When a tube splits in a laboratory pump, the liquid collects in a round well and must leave through the rear of the moulded base. This part takes it from the well to a hose.

- **Base:** acetal, with two walls in line, each with an 8.4 mm hole. Inward from the rear face, the outer wall fills 0 to 3 mm and the well's wall 28.5 to 31 mm. The space between them is hollow and must stay dry. The inner hole runs on to 32.6 mm, as a groove 1.2 mm deep in the well's floor that makes room for the pipe's end.
- **Well:** the lowest point of its floor is 3 mm below the holes' axis. It must run empty.
- **Hose:** soft rubber, 8 mm bore and 10 mm outside, pushed on by hand. It must not slip off when the pump is moved.
- **Flow:** up to 64 mL/min, by gravity alone.
- **Liquids:** water, 70% ethanol and salt solutions, which may dry in place.
- **Number:** 2,000 a year.

The well runs empty only if the bore's lowest point is no higher than its floor, 3 mm below the axis. That gives a bore of 6 mm. It is ample: 64 mL/min through 28 mm² is under 40 mm/s. Only the groove ahead of the pipe keeps a drop, about 6 mm³.

The pipe is turned from stainless 316 tube and passivated, as salt solutions may dry in it. Its inner part is 8.5 mm across and 31.5 mm long, a press fit in both 8.4 mm holes. It bridges the hollow between the walls and ends just inside the well, so nothing drips on the way. The first millimetre is tapered to find the second hole. A step to 8.9 mm stops the pipe at the rear face.

Outside, 14 mm remain for the hose. A barb 8.9 mm across stretches its 8 mm bore by 11%, and the hose closes in behind it on a neck of 8.1 mm. The tip tapers to 7.7 mm, so the hose starts easily.

The part in CadQuery (millimetres):

```python
"""Drain pipe. Plain where it seals in the well's wall, to be knurled in the outer wall (not drawn), barbed for the hose; z = 0 is the shoulder that it is pressed to"""

import cadquery as cq

PIPE_D = 8.5
PIPE_BORE = 6
PIPE_IN = 31.5
PIPE_OUT = 14
BARB = (8.9, 4)


def turned(*profile):
    """Revolves a profile of (radius, z) about Z."""
    return cq.Workplane("XZ").polyline(profile).close().revolve(360, (0, 0), (0, 1))


r, bore, crest, long = PIPE_D / 2, PIPE_BORE / 2, BARB[0] / 2, BARB[1]
pipe = turned((bore, -PIPE_IN), (r - 0.4, -PIPE_IN), (r, 1 - PIPE_IN), (r, 0), (crest, 0), (crest, PIPE_OUT - 2 * long), (r - 0.2, PIPE_OUT - 2 * long),
              (r - 0.2, PIPE_OUT - long), (crest, PIPE_OUT - long), (r - 0.4, PIPE_OUT), (bore, PIPE_OUT))

result = pipe
```
